Before each flight the crew press a hand on the front of the blimp's upper skin to feel how full it is. Give them a marked patch that doubles the thin cloth there.

Its datum point lies on the front seam, 191 mm above the ring plane. Two skin panels of 0.08 mm nylon meet at that seam, and each falls away from it by about 10°. The patch will be sewn to both panels, and a dark border is sewn on top of it. It sees hand pressure only, indoors, but must not chafe the seam. 25 a year.

A hand needs a palm-sized target, so the patch is about 132 mm wide and 132 mm high, with an outline of straight and curved edges. It reaches 78 mm to one side of the seam and 54 mm to the other, so it can be stitched well onto both panels.

It is fabric 0.5 mm thick, several times the skin beneath, and spreads the pressure of fingertips. A laser cuts it flat. That needs no tool for 25 pieces, and the outline costs nothing extra.

The patch is folded along the seam to follow the 10° fall on each side. The fold has a 10 mm radius, so no sharp crease rubs on the stitches below. There are no holes or stiffeners, as the skin under it stays whole.

CAD program (CadQuery, mm):

```python
"""Window patch. The origin is the datum point on the seam; X runs across the seam, Y up along it, and Z stands off the cloth."""

import cadquery as cq
from math import acos, asin, atan2, cos, degrees, radians, sin, sqrt, tan

RIM = 1450
RIM_GAP = 6  # each cover ends this far from the equator; the zip closes the gap
UPPER = dict(height=590, cap=2200, cap_angle=23, flank=800)  # a gore's middle line: a flat, two arcs, and a straight to the rim
POLE = 75
BETWEEN_ARCS, CORNER_GAP = 30, 16  # straights: between the arcs, and each side of a gore's middle at the rim
GORES = 10  # each is cut flat, and its two corners curl in to the round rim
SEAM = 180 / GORES  # from a gore's middle to its seam
LAY = 0.03  # between two sewn layers
PATCH_T = 0.5
WINDOW_AT, FOLD_R = 191, 10  # height of the inspection patch, which folds over the front seam


def polar(r, angle, centre=(0, 0)):
    return centre[0] + r * cos(radians(angle)), centre[1] + r * sin(radians(angle))


def outward(slope):
    """The cloth's normal where it slopes so much, as (x, height). A gore's middle line lies pole up, along +X."""
    return cq.Vector(sin(radians(slope)), cos(radians(slope)))


def arcs(half):
    """Centre, radius, first and last slope of the two arcs of a gore's middle line."""
    cap, turn = cq.Vector(POLE, half["height"] - half["cap"]), half["cap_angle"]
    flank = cap + outward(turn) * (half["cap"] - half["flank"]) + outward(turn + 90) * BETWEEN_ARCS
    way = cq.Vector(RIM, RIM_GAP) - flank
    return (cap, half["cap"], 0, turn), (flank, half["flank"], turn, degrees(atan2(way.x, way.y) - acos(half["flank"] / way.Length)))


def corner(half):
    """A gore's corner curls from a line between rim and seam: the plane across that line, and the curl's radius and angle."""
    centre, radius, _, slope = arcs(half)[1]
    normal, start = outward(slope), cq.Vector(RIM, CORNER_GAP, RIM_GAP)
    knee = centre + normal * radius
    along = cq.Vector(knee.x, knee.x * tan(radians(SEAM)) + CORNER_GAP, knee.y) - start
    plane = cq.Plane(start, along.cross(cq.Vector(normal.x, 0, normal.y)), along * -1)
    tip = plane.toLocalCoords(cq.Vector(*polar(RIM, SEAM), RIM_GAP))
    curl = -(tip.x ** 2 + tip.y ** 2) / (2 * tip.y)
    return plane, curl, degrees(asin(tip.x / curl))


def skin(half, z, bearing=0, out=0):
    """The point at that height and bearing that lies so far outside a cover."""
    aside = abs((bearing + SEAM) % (2 * SEAM) - SEAM)
    for centre, radius, _, slope in arcs(half):
        if z > (centre + outward(slope) * (radius + out)).y:
            return cq.Vector(*polar((centre.x + sqrt((radius + out) ** 2 - (z - centre.y) ** 2)) / cos(radians(aside)), bearing), z)
    r = (RIM + (out - (z - RIM_GAP) * outward(slope).y) / outward(slope).x) / cos(radians(aside))
    plane, curl, _ = corner(half)
    here, further = (plane.toLocalCoords(cq.Vector(*polar(r + step, aside), z)) for step in (0, 1))
    if here.x > 0:
        spoke, ray = cq.Vector(here.x, here.y + curl), cq.Vector(further.x - here.x, further.y - here.y)
        r += (sqrt(spoke.dot(ray) ** 2 - ray.dot(ray) * (spoke.dot(spoke) - (curl + out) ** 2)) - spoke.dot(ray)) / ray.dot(ray)
    return cq.Vector(*polar(r, bearing), z)


def on_cover(half, z, bearing, out):
    """The place there: Z stands off the cloth, and Y runs toward the pole."""
    across = skin(half, z, bearing + 0.05, out) - skin(half, z, bearing - 0.05, out)
    uphill = skin(half, z + 0.5, bearing, out) - skin(half, z - 0.5, bearing, out)
    return cq.Plane(skin(half, z, bearing, out), across, across.cross(uphill))


WINDOW = on_cover(UPPER, WINDOW_AT, -90, 3 * LAY)
FOLD = degrees(on_cover(UPPER, WINDOW_AT, -89.8, 0).zDir.getAngle(WINDOW.zDir))  # each side falls so much from the seam

outline = (
    cq.Workplane("XY")
    .moveTo(-78, -45)
    .lineTo(-70, 59)
    .threePointArc((-42, 56), (-15, 46))
    .threePointArc((21, 34), (54, 53))
    .threePointArc((33, -28), (6, -69))
    .threePointArc((-2, -73), (-12, -72))
    .close()
    .extrude(20, both=True)
)

bend = (0, -FOLD_R / cos(radians(FOLD)))  # centre of both fold radii
fall = 100 * tan(radians(FOLD))
rise = PATCH_T / cos(radians(FOLD))
outer_r = FOLD_R + PATCH_T

patch = (
    cq.Workplane("XZ")
    .moveTo(-100, -fall)
    .lineTo(*polar(FOLD_R, 90 + FOLD, bend))
    .threePointArc(polar(FOLD_R, 90, bend), polar(FOLD_R, 90 - FOLD, bend))
    .lineTo(100, -fall)
    .lineTo(100, rise - fall)
    .lineTo(*polar(outer_r, 90 - FOLD, bend))
    .threePointArc(polar(outer_r, 90, bend), polar(outer_r, 90 + FOLD, bend))
    .lineTo(-100, rise - fall)
    .close()
    .extrude(100, both=True)
    .intersect(outline)
)

result = patch
```
